- Closes the left side of a machine tool's work room against coolant and chips, and gives fitters a way in to motors and covers.
- Datum: y from the machine's front, z from the floor, depth inward from the panel's outer face, in mm.
- Front: the front panels' returns end at y = 25, with M5 threads 14 deep, at z = 700, 1000, 1380 and 1760. Their screws are driven from inside.
- Below: a chip pan's upstand stands against the inner face from z = 632 to 666, with M5 threads at z = 652, y = 260, 700 and 1140.
- Rear: the rear wall's flange, y = 1345 to 1375, has five M5 threads at y = 1362, z = 700 to 1780.
- Above: the roof's underside is at z = 1828; its M5 screws come down 14 deep at y = 100, 575, 940 and 1300.
- Access opening: 800 x 625, centred at y = 680, z = 1237.5. Its cover, 880 x 705, lies inside on a gasket and has 20 M5 threads round a rectangle of 840 x 665, five across and seven up, about the same centre.
- Inside, at y = 42, z = 1200, a buffer stops the opening door.
- Machine depth 1400. 400 a year.

A large sheet has to stay flat, close against four neighbours and come out of a brake without press tools. It is 2 mm DC01, laser cut, bent and powder coated.

- **Flanges:** the front one, 25 mm, lies behind the front panels' returns, so no screw shows at the front. The top one, also 25, carries the roof and its threads. The rear one is 50 deep and stiffens the free edge behind the rear wall.
- **Lower edge:** it stays flat, because it lies against the pan's upstand, which stiffens it and takes a bead of sealant.
- **Opening:** corners of 20 mm radius. Twenty screws round it press the inner cover onto its gasket.
- **Weight:** about 1.27 m² x 2 mm x 7.85 = 20 kg. In 3 mm it would be 30 kg to lift into place.
- **Edges:** cut edges are brushed to a 0.3 mm break, since arms reach through the opening.

One more M5 thread sits near the top at y = 260, z = 1798. It goes through the wall, so a blanking screw closes it.

The model, in CadQuery:

```python
"""Left side panel. x runs from the machine's middle: the outer face lies at x = -775, and depth inward is toward +x."""

import math
import cadquery as cq

HALF = 775
DEPTH = 1400
TOP = 1830
REAR_WALL = 1345
SHEET, LIP = 2, 25  # panel thickness, which is also the bend radius; usual flange
EDGE_BREAK = 0.3  # brushed onto the cut edges of sheet that a hand meets
CLEARANCE, THREAD = 5.5, 5  # M5


def grid(us, vs):
    return [(u, v) for u in us for v in vs]


def flange(start, inward, along, length, depth):
    """A bent flange with an inside radius of one thickness; its section is drawn in (inward, depth)."""
    setback = 2 * SHEET
    outer = setback - setback * math.sqrt(0.5)
    inner = setback - SHEET * math.sqrt(0.5)
    return (
        cq.Workplane(cq.Plane(start, inward, along))
        .moveTo(setback, 0)
        .threePointArc((outer, outer), (0, setback))
        .lineTo(0, depth)
        .lineTo(SHEET, depth)
        .lineTo(SHEET, setback)
        .threePointArc((inner, inner), (setback, SHEET))
        .close()
        .extrude(length)
    )


EAVES = TOP - SHEET
SHOULDER = 632
ACCESS = (240, 1120, 885, 1590)  # the side access panels in y and z


def border(u0, u1, v0, v1, across, up):
    """Evenly spaced places round a rectangle."""
    return [(u0 + (u1 - u0) * i / across, v0 + (v1 - v0) * j / up) for i in range(across + 1) for j in range(up + 1) if i in (0, across) or j in (0, up)]


SIDE_SCREWS = grid((260, 700, 1140), [SHOULDER + 20])
STRIP_SCREWS = grid([REAR_WALL + 17], (700, 970, 1240, 1510, 1780))
SIDE_BLANKS = [(260, 1798)]
ACCESS_SCREWS = border(ACCESS[0] + 20, ACCESS[1] - 20, ACCESS[2] + 20, ACCESS[3] - 20, 4, 6)
CORNER_SCREWS = grid([14 - HALF], (700, 1000, 1380, 1760))
ROOF_SCREWS = grid([14 - HALF], (100, 575, 940, 1300))

# the flat sheet, up to the bends
setback = 2 * SHEET
relief = setback + 1
outside = cq.Workplane("YZ", origin=(-HALF, 0, 0))
wall = (
    outside
    .moveTo(LIP + setback, SHOULDER)
    .lineTo(DEPTH - setback, SHOULDER)
    .lineTo(DEPTH - setback, EAVES - setback)
    .lineTo(LIP + setback, EAVES - setback)
    .close()
    .extrude(SHEET)
)

# rear, top and front flanges, with relief at the corners
height = EAVES - SHOULDER - 2 * relief
wall = (
    wall
    .union(flange((-HALF, DEPTH, SHOULDER + relief), (0, -1, 0), (0, 0, 1), height, 50))
    .union(flange((-HALF, DEPTH - relief, EAVES), (0, 0, -1), (0, -1, 0), DEPTH - LIP - 2 * relief, LIP))
    .union(flange((-HALF, LIP, EAVES - relief), (0, 1, 0), (0, 0, -1), height, LIP))
)

# access opening
opening = (
    outside
    .center((ACCESS[0] + ACCESS[1]) / 2, (ACCESS[2] + ACCESS[3]) / 2)
    .rect(ACCESS[1] - ACCESS[0] - 80, ACCESS[3] - ACCESS[2] - 80)
    .extrude(SHEET)
    .edges("|X")
    .fillet(20)
)
wall = wall.cut(opening)

# clearance holes
wall = wall.cut(outside.pushPoints(SIDE_SCREWS + STRIP_SCREWS + ACCESS_SCREWS).circle(CLEARANCE / 2).extrude(SHEET))
wall = wall.cut(cq.Workplane("XZ", origin=(0, LIP + SHEET, 0)).pushPoints(CORNER_SCREWS).circle(CLEARANCE / 2).extrude(SHEET))

# tapped holes
wall = wall.cut(outside.pushPoints(SIDE_BLANKS).circle(THREAD / 2).extrude(SHEET))
wall = wall.cut(cq.Workplane("XY", origin=(0, 0, EAVES)).pushPoints(ROOF_SCREWS).circle(THREAD / 2).extrude(-SHEET))

# chamfer the free cut edges of the sheet
result = (
    wall.faces()
    .filter(lambda f: len(f.Edges()) == 4 and 3 * SHEET < f.Area() < SHEET / 2 * f.outerWire().Length())
    .edges()
    .filter(lambda e: abs(e.Length() - SHEET) > 0.001)
    .chamfer(EDGE_BREAK)
)
```
